A rolling lift jack has a welded floor frame with two side rails. This part closes the frame at the rear and carries the two swivel casters.

Datum: the rails' rear end faces, the frame's middle line and the rails' underside.
- The rails are steel angles, 50 mm high. Their upright webs start 159 mm either side of the middle, with a 6 mm doubler against each web's inner face, and their flanges reach out to 199 mm. Two inner strips end on the same plane, 96 to 101 mm from the middle. All are welded to this part.
- Each caster hangs on a bracket of 8 mm plate, 62 mm wide, centred 165 mm from the middle. Its upright leg is welded to the part's back and starts 4 mm above the datum.
- The wheels touch the floor up to 107 mm behind the datum and carry up to 1.4 kN each.
- Part and the bracket's upright leg together must stay within 45 mm of the rails' ends, clear of the swinging wheels.
- Damp workshop floors. 3,000 a year.

The casters stand well behind the frame, so each one tries to twist this part: 1.4 kN x about 95 mm = 133 Nm. That calls for a closed section. I use S355 box tube, 25 mm deep, 40 mm high and 3 mm thick. Even if the whole twist ran along the tube, the shear would be only 133,000 / (2 x 22 x 37 x 3) = 27 MPa.

With the bracket's leg it takes up 33 of the 45 mm allowed. The 40 mm height lets the bracket's leg lap the back from near the bottom wall to the top wall, so its push and pull go into those walls and don't dent the face between them.

It is sawn to 398 mm, the full width over the flanges, so each flange has tube behind it to weld to. Nothing is drilled. The ends stay open, which lets wash water drain before the welded frame is powder coated.

The part in OpenSCAD (millimetres):

```openscad
// Rear tube.

$fn = 96;

track = 127;  // from the frame's middle line to the middle of the room between strip and doubler
gap = 52;     // width of that room
rail_w = 40;
rail_t = 6;
rail_y = track + gap / 2 + rail_t;
rear_tube = [25, 40, 3];  // width, height, wall
rear_tube_length = 2 * (rail_y + rail_w);

eps = 0.01;

module rounded_rect(width, height, r) {
    offset(r = r)
        square([width - 2 * r, height - 2 * r], center = true);
}

// Along z, about its middle; the corner radius is one and a half walls.
module box_tube(width, height, wall, length) {
    difference() {
        linear_extrude(height = length, center = true)
            rounded_rect(width, height, 1.5 * wall);
        linear_extrude(height = length + 2 * eps, center = true)
            rounded_rect(width - 2 * wall, height - 2 * wall, 0.5 * wall);
    }
}

box_tube(rear_tube[0], rear_tube[1], rear_tube[2], rear_tube_length);
```
